Please design the turning shoulder of a small six-axis arm, 200 a year, for dusty indoor use. Datum: the upright base axis at floor level, x rearward, millimetres.

Below, the base's 184 rim ends at z 176. The base reducer's output face is at z 190: pilot 45, twelve M4 on 100, one 4 dowel. A cable tube's flange, 44.9 × 2, lies in the same pilot. Leads 14.5 thick rise through its centre and continue on the +y side. An M22 × 1.5 stop pin hangs at y 74.

The shoulder axis is level, at x −15, z 375. The upper arm on it is 72 wide. Its reducer seats at y −58: body 86, twelve M4 on 96, one 4 dowel. Its 85 bearing lies at y 40 to 50. A motor, 60 square and 114 long, starts at y −58, x 18, z 260 and slides 1.5 each way along its belt. Its plate takes three M4, and the cam that tensions the belt one.

Covers seat at y ±58, on four M3 each. On the +y side the leads' clip and an earth lug take an M4 each. A zero gauge's pin takes a 3 hole at each joint. Buffers 66 × 26 at x −45 and 60 catch 56 J, each on two M4 40 apart. Peak torque is 157 N m at the shoulder, 137 at the base.

The piece must hold an arm from both sides, house a motor and let a harness through. That makes it a hollow body with openings smaller than the room inside, so I sand cast it in A356, on its side, with two cores.

The fork gap is 76 mm, which leaves 2 mm each side of the arm. The cheeks run from 38 to 58 mm, so each is 20 thick and takes the whole 10 mm bearing. Reducer seat and bearing seat are bored in line. Twelve M4 screws at 4 kN hold 12 × 4,000 × 0.15 × 0.048 = 346 N m by friction, over twice the peak.

The motor lies across the body: 114 mm between faces 116 apart. Its milled window is 62 × 65, the extra 3 being the belt travel. A 76 × 84 window on the +y side lets the leads out.

The fork floor is thickened to 12 mm under the buffers. A ledge 16 mm thick carries the stop pin's thread.

CAD program (CadQuery, mm):

```python
"""Shoulder."""

import math
import cadquery as cq

SHOULDER_X, SHOULDER_Z = -15, 375  # axis 2
SEAM = 1  # gap between links that turn end to end
WALL = 6
DRAFT = 1.5
STOCK = 2
LEAD = 0.5
SLIDE_FIT, PIN_FIT, CAST_FILLET = 0.03, 0.02, 3
EDGE_BREAK = 0.4  # on cut edges that a hand meets
PITCH = {3: 0.5, 4: 0.7, 22: 1.5}
TAP_DRILL = {3: 2.5, 4: 3.3, 22: 20.5}
MOTOR_FRAME, MOTOR_FLANGE = 60, 7
WINDOW_PLAY = 1  # round a motor in its milled window
PIN_D = 4
UNIT2_BODY, UNIT2_CIRCLE, UNIT2_SCREW, UNIT2_SCREWS, UNIT2_PIN_SUNK = 86, 96, 4, 12, 5
SPIGOT = 3
UNIT1_HEIGHT, UNIT1_TOP_PILOT, UNIT1_PIN_SUNK = 32, 45, 6
UNIT1_OUT_CIRCLE, UNIT1_OUT_SCREW, UNIT1_OUT_SCREWS = 100, 4, 12
CENTRES = 120  # belt of 340
BELT2_TILT = 16
SLOT_TRAVEL = 3
PLATE_SLOTS = [(-24, 39), (24, 39), (0, -36.5)]  # from the motor's axis, y toward the reducer
CAM_D = 16
CAM_THROW = SLOT_TRAVEL / 2
PLATE_EDGE = 47
STUB_OUTER = 85  # bearing 6813
SEAT_PLAY = 0.02
TUBE_OUTER = 26
TUBE_FLANGE = 2
TUBE_WAY = 6
BUFFER_LENGTH, BUFFER_SPAN, BUFFER_SCREW, BUFFER_LAND, BUFFER_XS = 26, 40, 4, 12, (-45, 60)
ZERO_D, ZERO_DEPTH, GAUGE = 3, 2.5, 36
ZEROS = {1: (150, 91.5), 2: (-54, 67)}
BASE_TOP = 176
DECK_SEAT = 158
STOP_R = 74
STOP_PLAY = 0.2
STOP_THREAD = 22
STOP_HEAD = (26, 2.5)
CLIP = (-8, 310)
CLIP_D = 15
CLIP_TAB = 7
SIDE = 58  # the covers seat this far from the middle
SIDE_WALL = 8
LEDGE, SHOULDER_GAP = 193, 38
SHOULDER_ROWS = [(-92, 173, 92, 173, 92, 2), (-89, 202, 91, 206, 91, 2.05), (-79, 229, 89, 241, 91, 2.25), (-70, 256, 85, 276, 90, 2.6),
                 (-66, 281, 77, 310, 89, 3), (-66, 305, 66, 343, 89, 3.6), (-72, 326, 56, 376, 89, 4.1)]
HEAD_R, HEAD_TILT, HEAD_W, HEAD_N = 70, 25, 89, 4.5
SHOULDER_FORK = [(-100, 243.5), (5, 304), (30, 304), (42, 303), (110, 309.5), (110, 465), (-100, 465)]
HAT_D, HAT_TOP, SHOULDER_FLOOR = 113, 202, 185
SHOULDER_SCREWS = [(-60, 205), (63, 205), (-73, 357), (44.5, 382)]
SHOULDER_WINDOW = (8, 246, 76, 84, 12)  # centre, size and corner radius
SHOULDER_EARTH = (-36, 305)

# belts lie on the near side, the harness on the far side
NEAR = cq.Location((0, 0, 0), (1, 0, 0), 90)
FAR = cq.Location((0, 0, 0), (1, 0, 0), -90)


def polar(r, angle):
    return r * math.cos(math.radians(angle)), r * math.sin(math.radians(angle))


def spots(place, points):
    return [place * cq.Location((x, y, 0)) for x, y in points]


def ring(place, circle, count, start=None):
    start = 180 / count if start is None else start
    return spots(place, [polar(circle / 2, start + 360 * k / count) for k in range(count)])


def on_side(side, points):
    """Places on a side face, from points given as x and z."""
    return [cq.Location((x, 0, z)) * side * cq.Location((0, 0, SIDE)) for x, z in points]


def on_floor(outline, x):
    """A place on a fork's floor, where the link lands just past its limit."""
    (x0, z0), (x1, z1) = next(pair for pair in zip(outline, outline[1:]) if pair[0][0] <= x < pair[1][0])
    slope = (z1 - z0) / (x1 - x0)
    return cq.Location((x, 0, z0 + slope * (x - x0)), (0, 1, 0), -math.degrees(math.atan(slope)))


SEAT2 = cq.Location((SHOULDER_X, 0, SHOULDER_Z), (0, 1, 0), -BELT2_TILT) * NEAR * cq.Location((0, 0, SIDE))
MOTOR2 = SEAT2 * cq.Location((0, -CENTRES, 0))
OUT1 = cq.Location((0, 0, DECK_SEAT + UNIT1_HEIGHT), (1, 0, 0), 180)
STOP_GRIP = LEDGE - BASE_TOP - SEAM
BUFFER_SEATS = [on_floor(SHOULDER_FORK, x) * cq.Location((0, 0, BUFFER_SPAN / 2 * math.tan(math.radians(DRAFT)))) for x in BUFFER_XS]
# the mouths of the zero holes lie 1 mm off the skin
ZERO_HOLES = [cq.Location((0, ZEROS[1][1] + 1, ZEROS[1][0] + GAUGE), (1, 0, 0), -90),
              cq.Location((SHOULDER_X - ZEROS[2][1] - 1, ZEROS[2][0], SHOULDER_Z), (0, 1, 0), -90)]


def turned(profile):
    """The solid that a list of (radius, z) sweeps about z."""
    return cq.Workplane("XZ").polyline(profile).close().revolve(360, (0, 0, 0), (0, 1, 0)).val()


def block(y=(-500, 500), z=(-500, 900)):
    return cq.Workplane(origin=(-500, y[0], z[0])).box(1000, y[1] - y[0], z[1] - z[0], centered=False)


def rounded(points, r):
    """A closed outline with round corners."""
    outline = cq.Wire.makePolygon(points, close=True)
    return outline.fillet2D(r, outline.Vertices())


def drafted(outline, way, draft):
    """The solid that an outline sweeps along a way, narrowing by the draft."""
    narrowing = cq.Vector(*way).Length * math.tan(math.radians(draft))
    end = outline.offset2D(-narrowing, "intersection")[0].moved(cq.Location(way))
    return cq.Solid.makeLoft([outline, end])


def tablet(w, h, r, z0, z1, draft):
    """A block with round corners, w by h at z1."""
    corners = [(-w / 2, -h / 2, z1), (w / 2, -h / 2, z1), (w / 2, h / 2, z1), (-w / 2, h / 2, z1)]
    return drafted(rounded(corners, r), (0, 0, z0 - z1), -draft)


def placed(places, tool):
    return cq.Compound.makeCompound([tool.moved(p) for p in places])


def bore(places, d, depth, lead=LEAD, above=0.0):
    """A flat-bottomed bore with a lead-in; each place is a mouth, with z pointing out."""
    mouth = [(d / 2, -lead), (d / 2 + lead, 0), (0, 0)] if lead else [(d / 2, above), (0, above)]
    return placed(places, turned([(0, -depth), (d / 2, -depth), *mouth]))


def tap(places, size, depth):
    r, deep = TAP_DRILL[size] / 2, depth + 3 * PITCH[size]
    return placed(places, turned([(0, -deep - 0.36 * r), (r, -deep), (r, -depth), (size / 2, -depth), (size / 2, 0), (0, 0)]))


def drill(places, d, depth):
    return placed(places, turned([(0, -depth - 0.18 * d), (d / 2, -depth), (d / 2, 0), (0, 0)]))


def pin_holes(places, sunk):
    """Reamed to hold a dowel."""
    return drill(places, PIN_D - PIN_FIT, sunk + 0.5)


def section(x0, z0, x1, z1, w, n):
    """A rounded outline on a chord, w to each side. n: 2 an ellipse, 4 full. Both halves lean in by the draft."""
    a, b = cq.Vector(x0, 0, z0), cq.Vector(x1, 0, z1)
    mid, half, along = (a + b) * 0.5, (b - a).Length / 2, (b - a).normalized()
    lean = w * math.tan(math.radians(DRAFT)) * min(2 * (n - 2), 1)
    turns = [k * math.pi / 400 for k in range(401)]
    rise = [math.sin(t) ** (2 / n) if 0 < k < 400 else 0 for k, t in enumerate(turns)]
    fine = [mid + along * ((half - lean * r) * math.copysign(abs(math.cos(t)) ** (2 / n), math.cos(t))) + cq.Vector(0, w * r, 0)
            for t, r in zip(turns, rise)]
    run = [0.0]
    for p, q in zip(fine, fine[1:]):
        run.append(run[-1] + (q - p).Length)
    points = [fine[0]]
    for k in range(1, 12):
        s = run[-1] * k / 12
        i = max(j for j in range(400) if run[j] <= s)
        points.append(fine[i] + (fine[i + 1] - fine[i]) * ((s - run[i]) / (run[i + 1] - run[i])))
    points.append(fine[-1])
    ways = [(cq.Vector(0, way * w, 0) - along * lean).normalized() * (run[-1] / 12) for way in (1, -1)]
    far = cq.Edge.makeSpline(points, tangents=ways, parameters=list(range(13)), scale=False)
    return cq.Wire.assembleEdges([far, far.mirror("XZ")])


def inside(row, wall):
    x0, z0, x1, z1, w, n = row
    t = wall / math.hypot(x1 - x0, z1 - z0)
    return x0 + (x1 - x0) * t, z0 + (z1 - z0) * t, x1 - (x1 - x0) * t, z1 - (z1 - z0) * t, w - wall, n


def fork(points, half, r=CAST_FILLET, corner=12):
    """The gap between two cheeks, from its side outline, with draft and round corners."""
    outline = rounded([(x, 0, z) for x, z in points], corner)
    gap = cq.Workplane(obj=drafted(outline, (0, half, 0), DRAFT)).union(drafted(outline, (0, -half, 0), DRAFT))
    return gap.faces("|Y").edges().fillet(r)


def over_fork(points, half, wall):
    """The fork's gap grown by a wall."""
    return cq.Workplane("XZ").polyline(points).close().offset2D(wall, "arc").extrude(half, both=True)


def window(place, w, h, r, inward, outward=20):
    """A cored opening with its print."""
    grow = 2 * outward * math.tan(math.radians(DRAFT))
    return tablet(w - grow, h - grow, r - grow / 2, -inward, outward, DRAFT).moved(place)


def lands():
    """The ribs under a fork's buffers, from cheek to cheek."""
    rib = tablet(BUFFER_LENGTH + 16, 2 * SIDE + 10, 2, -BUFFER_LAND, -1, -30)
    return [rib.moved(seat * cq.Location((outward, 0, 0))) for seat, outward in zip(BUFFER_SEATS, (-5, 5))]


# width, height, corner radius and depth of the milled window in which the motor slides
WAY_W = MOTOR_FRAME + 2 * WINDOW_PLAY
WAY_H = WAY_W + SLOT_TRAVEL
WAY_R = MOTOR_FRAME / 10 + 2.5
WAY_DEPTH = MOTOR_FLANGE + 8


def shoulder_skin(wall=0.0):
    dx, dz = polar(HEAD_R, HEAD_TILT)
    head = (SHOULDER_X - dx, SHOULDER_Z - dz, SHOULDER_X + dx, SHOULDER_Z + dz, HEAD_W, HEAD_N)
    sections = [section(*inside(row, wall)) for row in (*SHOULDER_ROWS, head)]
    axis = cq.Vector(SHOULDER_X, 0, SHOULDER_Z)
    halves = cq.Face.makeFromWires(sections[-1]).split(cq.Face.makePlane(400, 400, axis, cq.Vector(dx, 0, dz))).Faces()
    front = min(halves, key=lambda f: f.Center().x)
    dome = cq.Solid.revolve(front, 180.0, axis, axis + cq.Vector(0, 1, 0))
    return cq.Workplane(obj=cq.Solid.makeLoft(sections)).union(dome)


def shoulder_room():
    inner = SIDE - SIDE_WALL
    room = (
        shoulder_skin(WALL + 0.5)
        .intersect(block(y=(-inner, inner), z=(SHOULDER_FLOOR, 330)))
        .edges()
        .filter(lambda e: abs(e.Center().y) > 1 and e.Center().z < 329)
        .fillet(CAST_FILLET)
        .cut(over_fork(SHOULDER_FORK, SIDE, WALL))
    )
    for land in lands():
        room = room.cut(land)
    hat = turned([(0, BASE_TOP), (HAT_D / 2 + 8, BASE_TOP), (HAT_D / 2 + 6, HAT_TOP - 4), (HAT_D / 2 + 2, HAT_TOP), (0, HAT_TOP)])
    x, z, *size = SHOULDER_WINDOW
    return (
        room.cut(hat)
        .union(window(MOTOR2, WAY_W - 2 * STOCK, WAY_H - 2 * STOCK, WAY_R, WAY_DEPTH - 1))
        .union(window(on_side(FAR, [(x, z)])[0], *size, SIDE_WALL + 4))
    )


shoulder = shoulder_skin().cut(block(z=(0, BASE_TOP + SEAM)))
for y in ((-200, -SIDE), (SIDE, 200)):
    shoulder = shoulder.cut(block(y=y, z=(LEDGE, 500)))
shoulder = shoulder.faces("|Y or |Z").edges("not %LINE").chamfer(EDGE_BREAK)
shoulder = shoulder.cut(shoulder_room()).cut(fork(SHOULDER_FORK, SHOULDER_GAP))

# The pilot of the hollow reducer's output; the cable tube's flange is shut in behind it.
shoulder = (
    shoulder.cut(bore([OUT1], HAT_D, 0, 0, 20))
    .cut(bore([OUT1], UNIT1_TOP_PILOT, SPIGOT + TUBE_FLANGE + SLIDE_FIT))
    .cut(bore([OUT1], TUBE_OUTER + TUBE_WAY, 13, 0))
    .cut(tap(ring(OUT1, UNIT1_OUT_CIRCLE, UNIT1_OUT_SCREWS), UNIT1_OUT_SCREW, 8))
    .cut(pin_holes(ring(OUT1, UNIT1_OUT_CIRCLE, 1, 0), UNIT1_PIN_SUNK))
)

# stop of axis 1
shoulder = (
    shoulder.cut(tap([cq.Location((0, STOP_R, LEDGE - STOP_GRIP), (1, 0, 0), 180)], STOP_THREAD, STOP_GRIP))
    .cut(bore([cq.Location((0, STOP_R, LEDGE))], STOP_HEAD[0] + STOP_PLAY, STOP_HEAD[1], 0))
)

# reducer and motor of axis 2
motor_window = cq.Workplane().rect(WAY_W, WAY_H).extrude(-WAY_DEPTH).edges("|Z").fillet(WAY_R)
cam_hole = (-CAM_THROW, PLATE_EDGE + CAM_D / 2)  # the screw of the plate's tension cam, from the motor's axis
shoulder = (
    shoulder.cut(bore([SEAT2], UNIT2_BODY, SIDE - SHOULDER_GAP + 1))
    .cut(tap(ring(SEAT2, UNIT2_CIRCLE, UNIT2_SCREWS), UNIT2_SCREW, 10))
    .cut(pin_holes(ring(SEAT2, UNIT2_CIRCLE, 1, 0), UNIT2_PIN_SUNK))
    .cut(placed([MOTOR2], motor_window.val()))
    .cut(tap(spots(MOTOR2, [*PLATE_SLOTS, cam_hole]), 4, 10))
    # bored through in line with the reducer's seat
    .cut(bore(on_side(FAR, [(SHOULDER_X, SHOULDER_Z)]), STUB_OUTER + SEAT_PLAY, SIDE - SHOULDER_GAP + 1))
)

clip_hole = (CLIP[0] + CLIP_D / 2 + CLIP_TAB, CLIP[1])
buffer_holes = [seat * cq.Location((0, side * BUFFER_SPAN / 2, 0.5)) for seat in BUFFER_SEATS for side in (-1, 1)]
shoulder = (
    shoulder.cut(tap(on_side(FAR, [clip_hole, SHOULDER_EARTH]), 4, 9))
    .cut(tap(on_side(NEAR, SHOULDER_SCREWS) + on_side(FAR, SHOULDER_SCREWS), 3, 7))
    .cut(tap(buffer_holes, BUFFER_SCREW, BUFFER_LAND + 2.5))
    .cut(drill(ZERO_HOLES, ZERO_D, ZERO_DEPTH + 1))
)

result = shoulder
```
